The nose of a small classroom robot needs an upright part, 5,000 a year, that stands between two tracks 126 mm apart and carries everything at the front. It is held by keyed studs, 9.9 mm round over an 8.1 mm square, which clamp exactly 3 mm of it; measured from the floor and the centreline, they sit at 74 mm height, 0 and ±20 mm (chassis), 34 mm, 0 and ±20 (line sensors), 34 and 54 mm, ±40 (gripper), 74 mm, ±40 (sensor arms) and 94 mm, ±40 (lamps). Pupils want spare fixing points on the same 20 mm grid, leads cross above it at 118 mm, the floor must stay clear by 15 mm, and the stalled lift drive puts 0.18 N m into the two gripper studs on one side.

The studs settle the thickness, 3 mm, and the hole positions. What remains is the outline, and the grid suggests it: five columns by four rows, 100 × 80 mm, from 24 to 104 mm above the floor. That stays clear of the floor, the tracks and the leads. Fourteen of the 20 holes are used and six stay free, but only the three at 94 mm serve the pupils: a nut goes behind them and, at ±20, a flat bolt head of 1.4 mm in front, since the lamp stalks stand 1.5 mm off. Behind the three at 54 mm, a chassis plate ends 1.5 mm from the wall, at 59.5 to 62.5 mm height, and a nut 15 mm wide and 3.2 mm thick would run into it.

Each hole is 10.2 mm round over an 8.4 mm square, 0.3 larger than the stud, so it goes in by hand and still can't turn. Beside a hole, a 20 mm column keeps 9.8 × 3 mm of material. The lift's 0.18 N m bends it with 180 / 14.7 = 12 MPa, which ABS carries.

A flat plate with through holes comes out of a plain two-plate mould without slides. Corners of 10 mm and rims rounded by 0.3 mm suit children's hands.

The model, in CadQuery:

```python
"""Front wall, drawn lying flat: x runs across from the centreline, y points up from 64 mm above the floor, and z = 0 is the front face."""

import cadquery as cq

PITCH = 20  # hole grid
PLATE = 3  # plate thickness
HOLE_D, HOLE_SQUARE = 10.2, 8.4  # a round hole laid over a square one
EDGE_R = 0.3  # on the outer rims of both faces


def make_plate(columns, rows):
    plate = (
        cq.Workplane("XY")
        .box(columns * PITCH, rows * PITCH, PLATE, centered=(True, True, False))
        .edges("|Z")
        .fillet(PITCH / 2)
        .faces("<Z or >Z")
        .edges()
        .fillet(EDGE_R)
    )
    keyed_holes = (
        cq.Workplane("XY")
        .rarray(PITCH, PITCH, columns, rows)
        .circle(HOLE_D / 2)
        .extrude(PLATE)
        .rarray(PITCH, PITCH, columns, rows)
        .rect(HOLE_SQUARE, HOLE_SQUARE)
        .extrude(PLATE)
    )
    return plate.cut(keyed_holes)


result = make_plate(5, 4)
```
